Five cables leave a rover's rear body through a 76 mm bore in a flat aluminium face. The bore must be closed against fine dust round them.

Cables, from the bore's centre (across, up) in mm, seen from outside:
- 5 mm at (-3.2, -4.3) and (3.2, -4.3)
- 4 mm at (5.2, 1.7) and (0, 5.5)
- 3 mm at (-5.2, 1.7)

They run straight through here, but flex and twist a little whenever the rover steers. Their jackets must not chafe. Plugs are crimped on after the cables are drawn through. A cable clip on the same face comes within 46 mm of the centre. There is no pressure difference. Two are needed each year.

The closure has to give with the cables and still hug them, which calls for soft rubber rather than a plate with grommets. I cut a disc from 3 mm silicone sheet. It stays supple, and silicone adhesive bonds it to the face.

The disc is 84 mm across: it laps the bore by 4 mm all round for the bond and stays 4 mm clear of the clip. Each hole is 0.4 mm smaller than its cable, so the rubber grips without a clamp. Since the plugs come later, the holes need no slits, which would leak dust. The thinnest web, between the two 5 mm cables, is 6.4 - 4.6 = 1.8 mm.

A mould for two pieces a year makes no sense. Laser cutting gives the outline and all five holes from flat sheet.

The model, in CadQuery:

```python
"""Back gland."""

import cadquery as cq

BACK_BORE = 76
BUNDLE = {"link": (3.2, -4.3, 5), "safety": (-3.2, -4.3, 5), "switch": (-5.2, 1.7, 4), "stop": (0, 5.5, 4), "sensor": (5.2, 1.7, 3)}  # each cable: y (the brief's across with its sign reversed), z (up), diameter
GLAND_T, GLAND_LAP, GLAND_GRIP = 3, 4, 0.4
bore = BACK_BORE

gland = cq.Workplane("XY").circle(bore / 2 + GLAND_LAP)
for y, z, d in BUNDLE.values():
    gland = gland.moveTo(-y, z).circle((d - GLAND_GRIP) / 2)
gland = gland.extrude(GLAND_T)

result = gland
```
